- Hinge barrel of a folding screen. Two in line make a hinge, one on each panel, with 0.5 mm between their ends; one piece serves both.
- Datum: the hinge axis. The barrel's own upright has a flat face 3.3 mm from it. The other panel's upright also has a face 3.3 mm from it, which swings past through 172 degrees and must not touch.
- Pin: slotted spring pin, 3 mm nominal, 24 mm long, for a 3 mm drilled hole. It is driven flush into one barrel and must stay there, while the other turns on it with friction.
- Load: 580 N across the axis.
- The shop's small drills reach 36 mm; the hinges sit about 100 mm from the panels' ends.
- 24,000 a year.

The barrel must touch one face and miss another, both 3.3 mm from the axis. A 6 mm rod with its bore 0.3 mm off centre does that: it reaches 3.3 mm on its thick side and no more than 3.0 mm toward the passing upright, so it clears by at least 0.3 mm. The wall is 1.2 mm at its thinnest.

It is 15 mm long. The 24 mm pin then sits 15 mm deep in the first barrel and 8.5 mm in the second, so it stays in the first and the second turns.

The piece is S235 rod, sawn, drilled 3 mm right through in a jig and tumbled. Drilling comes before welding, since a 36 mm drill cannot reach a barrel 100 mm down an upright.

The part in FreeCAD (millimetres):

```python
"""Knuckle. A plain barrel, its bore on the z axis; it lies on its upright toward +y."""

import FreeCAD as App
import Part
from FreeCAD import Vector

KNUCKLE_D = 6
KNUCKLE_L = 15
KNUCKLE_OFF = 0.3  # its bore lies off centre, away from its own upright, so that it clears the other panel's
PIN_D = 3

barrel = Part.makeCylinder(KNUCKLE_D / 2, KNUCKLE_L, Vector(0, KNUCKLE_OFF, -KNUCKLE_L / 2))
bore = Part.makeCylinder(PIN_D / 2, KNUCKLE_L + 2, Vector(0, 0, -KNUCKLE_L / 2 - 1))

result = barrel.cut(bore)
Part.show(result)
```
